- Keeps hose water out of a motor's terminal box (IP55).
- Datum: the middle of the box, in mm.
- Box rim: 79 x 94 outside, walls 3 thick, but the +y wall thins to 2.5 toward its ends and the +x wall to 2.7 at the cable entry; its top is painted and not milled.
- Two M5 lid screws at (34, -42.5) and (-34, 42.5), in columns that reach 4.7 inward from the screw axes.
- The lid stops on pads at the screws, with 1.3 left between lid and rim.
- The screws are not sealed under their heads.
- The lid's screw holes are 5.7 wide where they meet the gasket.
- Only two screws hold the lid, so the gasket must press softly.
- The lid is opened whenever the motor is changed, and the gasket is used again.
- 4,000 a year, plus spares.

Two screws in opposite corners cannot press a hard gasket evenly along a rim that is left as cast. Closed-cell foam can follow it and needs little force. I take a 2 mm sheet, which the lid's stops squeeze to 1.3 mm. That is 35 percent, enough to take up an uneven rim, and overtightening cannot crush it.

Water can creep in along the screws, so the seal has to pass inside them. The strip is 3 mm wide, as wide as the wall at its thickest, and steps inward round both screwed corners with 0.2 mm of room to the thread. There the column supports only 2 of the 3 mm, and the lid's screw hole uncovers 0.15 mm of these, so the narrowest sealing width is 1.85 mm. Where the walls are thinner, they still support about 2.5 mm. The gasket is one closed ring without a joint, cut by a steel-rule die.

CAD program (OpenSCAD, mm):

```openscad
// Lid gasket.

$fn = 96;

BOX_W = 79;
BOX_L = 94;
BOX_WALL = 3;
LID_SCREWS = [[34, -42.5], [-34, 42.5]];
GASKET_W = 3;
LID_GASKET_T = 2;
LID_GASKET_CLEAR = 2.7;


// Rounds the outer and the inner corners alike.
module rounded_polygon(points, radius) {
    offset(r = -radius)
        offset(r = 2 * radius)
            offset(delta = -radius)
                polygon(points);
}


// The inside of the terminal box, with a column in each screwed corner.
module box_room(column) {
    x = BOX_W / 2 - BOX_WALL;
    y = BOX_L / 2 - BOX_WALL;
    cx = LID_SCREWS[0][0] - column;
    cy = -LID_SCREWS[0][1] - column;
    rounded_polygon([[-x, -y], [cx, -y], [cx, -cy], [x, -cy],
                     [x, y], [-cx, y], [-cx, cy], [-x, cy]], 1.5);
}


// It passes inside the two screws.
module lid_gasket_outline() {
    x = BOX_W / 2;
    y = BOX_L / 2;
    cx = LID_SCREWS[0][0] - LID_GASKET_CLEAR;
    cy = -LID_SCREWS[0][1] - LID_GASKET_CLEAR;
    rounded_polygon([[-x, -y], [cx, -y], [cx, -cy], [x, -cy],
                     [x, y], [-cx, y], [-cx, cy], [-x, cy]], 2.5);
}


module gasket() {
    linear_extrude(height = LID_GASKET_T)
        difference() {
            lid_gasket_outline();
            box_room(LID_GASKET_CLEAR + GASKET_W);
        }
}

gasket();
```
